- Takes the generator's power off a mower engine's crankshaft, and lies in the stack that carries the blade.
- Datum: shoulder of the crankshaft, downward. Shaft 25 mm with an 8 x 7 mm key.
- Belt: XPZ, its middle 14 mm down.
- The blade's carrier butts against this piece 28 mm down, and the blade bolt clamps both to the shoulder.
- The generator has a pulley of 70 mm datum diameter and must turn at 3,600 rpm when the engine turns at 2,800.
- Generator load on the shaft: about 4.3 N m.
- A belt guard's walls stand 52 mm from the axis.
- Dust and grass. 500 a year.

The speeds fix the size: 70 x 3,600 / 2,800 = 90 mm datum diameter. The outside is then 94, which clears the guard by 5 mm.

I turn it from C45 in one piece and broach the keyway, 8 mm wide and 3.3 deep. The groove is 9.7 mm wide and 11 deep at 38°, the standard SPZ angle for this diameter. The rim is 16 mm wide, which leaves about 3 mm of wall beside the groove.

The hub matters more than the rim, because the blade is clamped through it. It is 45 mm across and runs the full 28 mm from the shoulder to the carrier, with both faces square to the bore. The rim sits from 6 to 22 mm down, centred on the belt. The belt's pull is small, 4.3 / 0.045 = 96 N, so the rim has no strength problem.

The model, in CadQuery:

```python
"""Engine pulley."""

from math import radians, tan
import cadquery as cq

CRANKSHAFT_KEYWAY = (8, 3.3)
CRANKSHAFT_D = 25
SHAFT_SHOULDER = -7
BELT_Z, ENGINE_PULLEY_D, GENERATOR_PULLEY_D = -21, 90, 70  # datum diameters, XPZ section
PULLEY_RIM = 16
GROOVE_W = 9.7
GROOVE_DEPTH = 11
GROOVE_ANGLES = {ENGINE_PULLEY_D: 38, GENERATOR_PULLEY_D: 34}
ENGINE_PULLEY_HUB = (45, 28)


def keyway(bore, width, depth, z0, z1):
    """A DIN 6885 keyway along +x."""
    return (
        cq.Workplane("XY", origin=(0, 0, z0))
        .box(bore / 2 + depth, width, z1 - z0, centered=(False, True, False))
    )


datum = ENGINE_PULLEY_D
hub = ENGINE_PULLEY_HUB
bore = CRANKSHAFT_D
key = CRANKSHAFT_KEYWAY

r, mid, (hub_d, length) = datum / 2 + 2, BELT_Z - SHAFT_SHOULDER, hub
root = GROOVE_W / 2 - GROOVE_DEPTH * tan(radians(GROOVE_ANGLES[datum] / 2))

profile = [
    (bore / 2, -length),
    (hub_d / 2, -length),
    (hub_d / 2, mid - PULLEY_RIM / 2),
    (r, mid - PULLEY_RIM / 2),
    (r, mid - GROOVE_W / 2),
    (r - GROOVE_DEPTH, mid - root),
    (r - GROOVE_DEPTH, mid + root),
    (r, mid + GROOVE_W / 2),
    (r, mid + PULLEY_RIM / 2),
    (hub_d / 2, mid + PULLEY_RIM / 2),
    (hub_d / 2, 0),
    (bore / 2 + 0.5, 0),
    (bore / 2, -0.5),
]

result = (
    cq.Workplane("XZ")
    .polyline(profile)
    .close()
    .revolve(360, (0, 0, 0), (0, 1, 0))
    .cut(keyway(bore, *key, -length, 0))
)
```
